This is the body of a micro servo, 20,000 a year, clamped by four 1 mm screws (x = -4.7 and 15.3, y = ±4.7 mm) between a top case at z = 0, 22.8 x 12.2 mm and centred on x = 5.3, and a cover at z = -11.2, inside a 23.3 x 12.7 mm pocket. On y = 0 it locates a potentiometer at x = 0 (body 9.5 x 4, face at z = -1.1, shaft 1.2, peg 1.2 at x = -2.8), a knurled 1.0 mm gear pin at x = 6.0 from z = -1.8 up, and a motor at x = 11.6 (10 mm round, 8 across flats that face along x, nose 4.0, face at z = -1.1); gears run above z = 0.25 on the pin and 1.3 on the potentiometer's shaft. A circuit board, x = -4.9 to 7.0 and 9.8 wide, rests with its upper face at z = -7.6, and the output can stall at 0.18 N m.

Gear centres decide this part, so one moulding holds all three shafts. ABS is tough enough for snap barbs and crush ribs.

- A 1.1 mm deck carries the shafts, and 1.05 mm walls with 0.5° of draft surround the units.
- The pin is pressed almost 2 mm deep into a 2.4 mm boss.
- Three ridges, 0.04 mm proud of the nominal size, centre the motor's nose, and three more the peg. They crush, so no play is left.
- The motor's flats lie between the end wall and a partition, with about 0.05 mm at each side by the deck.
- Two barbs catch the potentiometer by 0.15 mm. Windows through the deck let the mould form them without slides. Four crush ribs centre its body.
- Four ribs end at z = -7.6 as ledges for the board.
- Lips 0.6 mm high on the deck pilot the top case.
- The screw holes are drafted from mid-height to both ends, which keeps them close to 1.1 mm over the full 11.2 mm.

The part in CadQuery (millimetres):

```python
"""Middle case."""

import math
import cadquery as cq

CASE_L, CASE_W, CORNER_R = 22.8, 12.2, 0.5  # at the upper seam
AXIS_END = 6.1  # output axis from the cable end
MIDDLE_H = 11.2
WALL, FLOOR, DRAFT = 1.05, 1.1, 0.5
INSIDE_R = 0.3
FIT = 0.05  # a side, where one moulding pilots another
LIP_W, LIP_H, LIP_L = 1.0, 0.6, 4.0  # pilots of the top case
CASE_X = CASE_L / 2 - AXIS_END
FLARE = MIDDLE_H * math.tan(math.radians(DRAFT))  # the lower seam is this much wider a side
SCREW_INSET, POST_R = 1.4, 1.5
SCREW_CLEAR = 1.1
SCREWS = [(CASE_X + i * (CASE_L / 2 - SCREW_INSET), j * (CASE_W / 2 - SCREW_INSET)) for i in (-1, 1) for j in (-1, 1)]
MESHES = [(0.2, 9, 47), (0.25, 10, 38), (0.3, 8, 32), (0.4, 7, 23)]
PIN_X = MESHES[3][0] * (MESHES[3][1] + MESHES[3][2]) / 2
MOTOR_X = PIN_X + MESHES[0][0] * (MESHES[0][1] + MESHES[0][2]) / 2  # one half of the mould holds the three shafts' centres
GEAR_FACE, GEAR_GAP = [0.8, 1.0, 1.9, 4.3], 0.25  # of the first, second, third and output wheels
GEAR_Z = [(k + 1) * GEAR_GAP + sum(GEAR_FACE[:k]) for k in range(len(GEAR_FACE))]  # their undersides
END_PLAY = 0.15  # along the shafts; an idle gear has half of it at each face
RUN = 0.05
SLIP = 0.1
PRESS = 0.01  # on the diameter; a knurl or a ridge makes up for the bore's scatter
RIDGE_R, RIDGE_H = 0.15, 0.04  # crush ridges in a bore
PIN_D = 1.0
PIN_Z = -1.8
PIN_BOSS_D = 2.4
LEAD_IN, BORE_LEAD = 0.1, 0.15
MOTOR_FLATS = 8
MOTOR_NOSE_D = 4.0
PARTITION_W, PARTITION_H = 5.0, 5.0
POT_D, POT_H, POT_BOSS_D = 9.5, 4.0, 3.4
POT_SHAFT_D = 1.2
POT_PEG_D, POT_PEG_X = 1.2, -2.8
POT_RIB_ANGLES, POT_RIB_R, POT_RIB_H = (53, 150), 0.3, 1.8  # crush ribs round the body, to both sides of X
BARB_W, BARB_H, BARB_CATCH, WINDOW_W = 2.0, 2.2, 0.15, 1.0
BARB_Z = -FLOOR - POT_H - FIT
SHUT_OFF = 3  # lean of the windows, whose steel shuts on the core
BOARD_X0 = -4.9
BOARD_W = 9.8
BOARD_T = 0.8
BOARD_Z = -8.4
LEDGE_X, LEDGE_Y, LEDGE_GRIP, RIB_T = 3.6, 2.5, 1.0, 1.2  # ribs on the side walls and on the end wall


def level(z, x=0.0):
    return cq.Workplane("XY", origin=(x, 0, z))


def hanging(x, y):
    """A workplane on the underside of the deck, facing down."""
    return cq.Workplane(cq.Plane(origin=(x, y, -FLOOR), xDir=(1, 0, 0), normal=(0, 0, -1)))


def polar(radius, degrees):
    return radius * math.cos(math.radians(degrees)), radius * math.sin(math.radians(degrees))


def rounded(length, width, radius):
    return cq.Sketch().rect(length, width).vertices().fillet(radius)


def room_outline(z, grow=0.0, narrow=0.0):
    """The inside of the walls, less the screw posts; a round end fits the motor and takes the place of two posts."""
    half = CASE_W / 2 + grow - WALL - narrow
    x0 = CASE_X - CASE_L / 2 - grow + WALL + narrow
    x1 = CASE_X + CASE_L / 2 + grow - WALL - narrow
    post = POST_R + narrow
    r = INSIDE_R + 0.2 - narrow  # of the corners
    post_x, post_y = SCREWS[1]
    # Centres of the corners: end wall to post, post to side wall, round end to end wall
    ax = x0 + r
    ay = post_y - math.sqrt((post + r) ** 2 - (ax - post_x) ** 2)
    by = half - r
    bx = post_x + math.sqrt((post + r) ** 2 - (by - post_y) ** 2)
    cx = x1 - r
    cy = math.sqrt((half - r) ** 2 - (cx - MOTOR_X) ** 2)
    # Where the corners run into the post and into the round end
    k = post / (post + r)
    pax, pay = post_x + k * (ax - post_x), post_y + k * (ay - post_y)
    pbx, pby = post_x + k * (bx - post_x), post_y + k * (by - post_y)
    m = half / (half - r)
    mx, my = MOTOR_X + m * (cx - MOTOR_X), m * cy
    return (
        level(z)
        .moveTo(x0, -ay)
        .lineTo(x0, ay)
        .tangentArcPoint((pax, pay), relative=False)
        .tangentArcPoint((pbx, pby), relative=False)
        .tangentArcPoint((bx, half), relative=False)
        .lineTo(MOTOR_X, half)
        .tangentArcPoint((mx, my), relative=False)
        .tangentArcPoint((x1, cy), relative=False)
        .lineTo(x1, -cy)
        .tangentArcPoint((mx, -my), relative=False)
        .tangentArcPoint((MOTOR_X, -half), relative=False)
        .lineTo(bx, -half)
        .tangentArcPoint((pbx, -pby), relative=False)
        .tangentArcPoint((pax, -pay), relative=False)
        .tangentArcPoint((x0, -ay), relative=False)
        .close()
    )


def bore_lead(x, d):
    """The lead-in at the lower mouth of a bore."""
    return cq.Workplane(obj=cq.Solid.makeCone(d / 2 + BORE_LEAD, d / 2, BORE_LEAD, cq.Vector(x, 0, -FLOOR)))


def ridged_bore(x, d, count, height):
    """A bore with ridges along it, which a shaft of diameter d crushes; the first lies toward -X."""
    ridges = (
        level(-FLOOR, x)
        .polarArray(d / 2 - RIDGE_H + RIDGE_R, 180, 360, count)
        .circle(RIDGE_R)
        .extrude(height)
    )
    return level(-FLOOR, x).circle((d + SLIP) / 2).extrude(height).cut(ridges)


def barb_windows():
    """The room over each barb, widening up through the deck."""
    outer_y = CASE_W / 2 - WALL + 0.1
    lean = -BARB_Z * math.tan(math.radians(SHUT_OFF))
    return (
        level(BARB_Z)
        .moveTo(0, outer_y - WINDOW_W / 2)
        .rect(BARB_W, WINDOW_W)
        .workplane(offset=-BARB_Z)
        .moveTo(0, outer_y - (WINDOW_W + lean) / 2)
        .rect(BARB_W + 2 * lean, WINDOW_W + lean)
        .loft(ruled=True)
        .mirror("XZ", union=True)
    )


inner_y = CASE_W / 2 - WALL
barb_y = POT_D / 2 - BARB_CATCH
boss_z = GEAR_Z[0] - END_PLAY / 2

case = (
    level(-MIDDLE_H, CASE_X)
    .placeSketch(rounded(CASE_L + 2 * FLARE, CASE_W + 2 * FLARE, CORNER_R))
    .extrude(MIDDLE_H, taper=DRAFT)
)
room_foot = room_outline(-MIDDLE_H, FLARE)
room_top = room_outline(-FLOOR, FLARE, (MIDDLE_H - FLOOR) * math.tan(math.radians(DRAFT)))
room = cq.Workplane(obj=cq.Solid.makeLoft([room_foot.val(), room_top.val()], True))
case = case.cut(room.faces(">Z").edges().fillet(INSIDE_R))

# Lips on the deck that pilot the top case
end_lips = (
    level(0)
    .pushPoints([(CASE_X + CASE_L / 2 - WALL - FIT - LIP_W / 2, 0), (-AXIS_END + WALL + FIT + LIP_W / 2, 0)])
    .rect(LIP_W, LIP_L)
    .extrude(LIP_H, taper=10)
)
side_lips = (
    level(0)
    .pushPoints([(MOTOR_X, j * (inner_y - FIT - LIP_W / 2)) for j in (-1, 1)])
    .rect(LIP_L, LIP_W)
    .extrude(LIP_H, taper=10)
)
case = case.union(end_lips).union(side_lips)

# Boss of the gear pin, and the partition against the motor's inner flat
case = case.union(level(PIN_Z - WALL, PIN_X).circle(PIN_BOSS_D / 2).extrude(boss_z - PIN_Z + WALL))
case = case.union(
    hanging(MOTOR_X - MOTOR_FLATS / 2 - FIT - RIB_T / 2, 0)
    .placeSketch(rounded(RIB_T, PARTITION_W, INSIDE_R))
    .extrude(PARTITION_H, taper=DRAFT)
)
case = case.cut(level(PIN_Z, PIN_X).circle((PIN_D - PRESS) / 2).extrude(boss_z - PIN_Z))
pin_lead = cq.Solid.makeCone(
    PIN_D / 2 - LEAD_IN, PIN_D / 2 + 2 * LEAD_IN, 3 * LEAD_IN, cq.Vector(PIN_X, 0, boss_z - 3 * LEAD_IN)
)
case = case.cut(cq.Workplane(obj=pin_lead))

# Ledges of the control board: four ribs that reach over its edge; those at the end spread into the posts
ledge_depth = LEDGE_GRIP + WALL / 2
ledge_h = -(BOARD_Z + BOARD_T + FLOOR)
spread = POST_R / 2
for j in (-1, 1):
    case = case.union(
        hanging(LEDGE_X, j * (BOARD_W / 2 - LEDGE_GRIP + ledge_depth / 2))
        .rect(RIB_T, ledge_depth)
        .extrude(ledge_h, taper=DRAFT)
    )
    case = case.union(
        hanging(BOARD_X0 + LEDGE_GRIP - ledge_depth / 2, j * (LEDGE_Y + spread / 2))
        .rect(ledge_depth, RIB_T + spread)
        .extrude(ledge_h, taper=DRAFT)
    )

# Pocket of the potentiometer
case = case.cut(level(-MIDDLE_H).circle(POT_D / 2 + FLARE + FIT / 2).extrude(MIDDLE_H - FLOOR, taper=DRAFT))

# Four crush ribs on the ledges centre its body, and with the tight peg keep it from turning
crush_rib = (
    cq.Workplane("XZ")
    .polyline(
        [
            (0, 0),
            (POT_RIB_R, 0),
            (POT_RIB_R, -POT_RIB_H),
            (POT_RIB_R / 3, -POT_RIB_H - 2 * POT_RIB_R),
            (0, -POT_RIB_H - 2 * POT_RIB_R),
        ]
    )
    .close()
    .revolve(360, (0, 0), (0, 1))
)
for a in POT_RIB_ANGLES:
    for j in (-1, 1):
        case = case.union(crush_rib.translate((*polar(POT_D / 2 - RIDGE_H + POT_RIB_R, j * a), -FLOOR)))

# Two barbs hold it up against the deck; windows in the deck let the mould form them
barbs = (
    cq.Workplane("YZ")
    .polyline([(barb_y, BARB_Z), (barb_y, BARB_Z - 0.3), (inner_y + 0.2, BARB_Z - BARB_H), (inner_y + 0.2, BARB_Z)])
    .close()
    .extrude(BARB_W / 2, both=True)
    .mirror("XZ", union=True)
)
case = case.union(barbs).cut(barb_windows())

# Boss under the second gear, cut open toward the first
open_x = POT_SHAFT_D / 4
open_y = math.sqrt((POT_BOSS_D / 2) ** 2 - open_x**2)
case = case.union(
    level(0)
    .moveTo(open_x, open_y)
    .threePointArc((-POT_BOSS_D / 2, 0), (open_x, -open_y))
    .close()
    .extrude(GEAR_Z[1] - END_PLAY / 2)
)

# Bearing of the potentiometer's shaft, and holes whose ridges centre the motor's nose and the peg without play
bore_h = FLOOR + GEAR_Z[1]
case = case.cut(level(-FLOOR).circle((POT_SHAFT_D + RUN) / 2).extrude(bore_h))
for x, d in ((MOTOR_X, MOTOR_NOSE_D), (POT_PEG_X, POT_PEG_D)):
    case = case.cut(ridged_bore(x, d, 3, bore_h))
for x, d in ((MOTOR_X, MOTOR_NOSE_D + SLIP), (0, POT_SHAFT_D + RUN), (POT_PEG_X, POT_PEG_D + SLIP)):
    case = case.cut(bore_lead(x, d))

# Screw holes, drafted from the middle to both ends
half = level(-MIDDLE_H).pushPoints(SCREWS).circle((SCREW_CLEAR + FLARE) / 2).extrude(MIDDLE_H / 2, taper=DRAFT)
case = case.cut(half).cut(half.mirror("XY", (0, 0, -MIDDLE_H / 2)))

result = case
```
